- Connects a suction pad to the carrier that slides on a lifter's beam, and lets the pad rock a little to suit the panel.
- Datum: the part's centre; x along the beam, y up the panel.
- Four M10 screws stand out of the pad at x = ±65, y = ±80. Each has a 16 mm sleeve that must slide freely through this part. The sleeves leave 6 mm for it.
- On the pad's side a rubber ring of 28 mm diameter lies round each sleeve. On the other side there is a 25 mm washer. Both need full support.
- A steel channel, 130 mm along x and 132 mm along y, is welded on the washers' side. Its bends are rounded to 10 mm, so its flat back ends at y = ±56.
- An M12 thread on the axis behind the channel is cut after welding, and the tap must run out through this part.
- Load: 1.3 kN, pulling the pad off or sliding it along y.
- 120 a year, in a dusty workshop.

A flat plate fills the 6 mm that the sleeves leave: S235, laser-cut, welded to the channel and zinc-plated with it.

Its outline is 160 x 190 mm with 5 mm corners. That puts each screw 15 mm from two edges, so the 28 mm rubber rings lie fully on the plate with 1 mm to spare.

The screw holes are 17.5 mm. The 16 mm sleeves have 0.75 mm all round, enough to slide and tip as the pad rocks, while the 25 mm washers still cover the holes.

Strength is ample. Two screws pull with about 650 N at 24 mm from the channel's flat back, which is 15.6 N m over 160 x 6² / 6 = 960 mm³, or 16 N/mm².

A 14 mm hole in the centre lets the M12 tap run through. All the holes are plain and cut in the same pass as the outline, so the plate needs no drilling.

The model, in CadQuery:

```python
"""Mounting plate."""

import cadquery as cq

THIN = 6
MOUNT_W, MOUNT_L, MOUNT_R = 160, 190, 5
BOLT_Y = 130
BOLT_U = 160
MOUNT_HOLE = 17.5
TAP_ROOM = 14

result = (
    cq.Workplane("XY")
    .box(MOUNT_W, MOUNT_L, THIN, centered=(True, True, False))
    .edges("|Z")
    .fillet(MOUNT_R)
    .faces(">Z")
    .workplane(origin=(0, 0, THIN))
    .hole(TAP_ROOM)
    .rarray(BOLT_Y, BOLT_U, 2, 2)
    .hole(MOUNT_HOLE)
)
```
